- Holds a 12 mm micro servo inside a rotating camera drum, with its shaft on the drum's axis. The coupling on the shaft takes up small offsets.
- Datum: drum's axis, along x; mm.
- Servo case: y ±6, z −6 to 17, x −17.5 to 10. Its two ears, 2 thick, bear toward +x at x −8.5, with M2 x 4 screws at z −8.5 and 19.5, y 0.
- Drum wall: a plane at y 24.5 with M3 threads at x 14.5, z −4 and 10. The driver comes from −y.
- Room: x ±29, z ±22; a camera lies beyond y −9.
- Torque about the axis: 0.3 N m at most, both ways.
- Dry, closed space. 100 needed a year.

The ears stand square to the wall, so the simplest link is an angle. One bend in 2 mm 5052-H32 makes it, from a laser-cut blank. Folding tolerance is good enough because the coupling forgives offset; a milled bracket would buy accuracy that nothing uses.

The torque is small at the screws: 0.3 N m over ears 28 mm apart is 11 N each. The 2 mm sheet gives the M2 screws five turns of thread, so no nuts are needed in a space where no spanner fits.

The upright leg has a window with 0.3 mm of play round the servo, open at its end. It stops at y −4, clear of the camera. The foot runs on to x 19, past the servo's end at x 10, so that a driver reaches both M3 screws with the servo in place. The width of 34 mm, z −12.5 to 21.5, leaves metal round both ear holes and fits the drum.

The model, in FreeCAD:

```python
"""Servo bracket. The servo needs no centring: the coupling on its shaft takes up small offsets."""

import FreeCAD as App
import Part
from FreeCAD import Vector

CLEAR = {2: 2.4, 2.5: 2.9, 3: 3.4, 5: 5.5}
DRUM_ROOM_Y = 24.5
SERVO_PLAY = 0.3
SERVO_W = 12
SERVO_Z0 = -6
SERVO_Z1 = 17
EAR_X = -8.5
EAR_HOLES = (-8.5, 19.5)
BRACKET_T, BRACKET_END, BRACKET_Z0, BRACKET_Z1, BRACKET_TIP = 2, 19, -12.5, 21.5, -4
BRACKET_SCREWS = [(14.5, -4), (14.5, 10)]


def upright_edges(shape, x, y):
    """The full-height edge of the bracket at x, y."""
    middle = Vector(x, y, (BRACKET_Z0 + BRACKET_Z1) / 2)
    return [e for e in shape.Edges if e.CenterOfMass.distanceToPoint(middle) < 1e-4]


t, outer = BRACKET_T, (EAR_X, DRUM_ROOM_Y)
section = [(EAR_X, BRACKET_TIP), (EAR_X + t, BRACKET_TIP), (EAR_X + t, DRUM_ROOM_Y - t), (BRACKET_END, DRUM_ROOM_Y - t),
           (BRACKET_END, DRUM_ROOM_Y), outer]
wire = Part.makePolygon([Vector(x, y, BRACKET_Z0) for x, y in section + section[:1]])
bracket = Part.Face(wire).extrude(Vector(0, 0, BRACKET_Z1 - BRACKET_Z0))
bracket = bracket.makeFillet(t, upright_edges(bracket, EAR_X + t, DRUM_ROOM_Y - t))
bracket = bracket.makeFillet(2 * t, upright_edges(bracket, *outer))

cutters = [Part.makeBox(3 * t, SERVO_W + 2 * SERVO_PLAY, SERVO_Z1 - SERVO_Z0 + 2 * SERVO_PLAY,
                        Vector(EAR_X - 1.5 * t, -SERVO_W / 2 - SERVO_PLAY, SERVO_Z0 - SERVO_PLAY))]
for z in EAR_HOLES:
    cutters.append(Part.makeCylinder(2 / 2, t, Vector(EAR_X, 0, z), Vector(1, 0, 0)))
for x, z in BRACKET_SCREWS:
    cutters.append(Part.makeCylinder(CLEAR[3] / 2, t, Vector(x, DRUM_ROOM_Y, z), Vector(0, -1, 0)))

result = bracket.cut(cutters).removeSplitter()
Part.show(result)
```
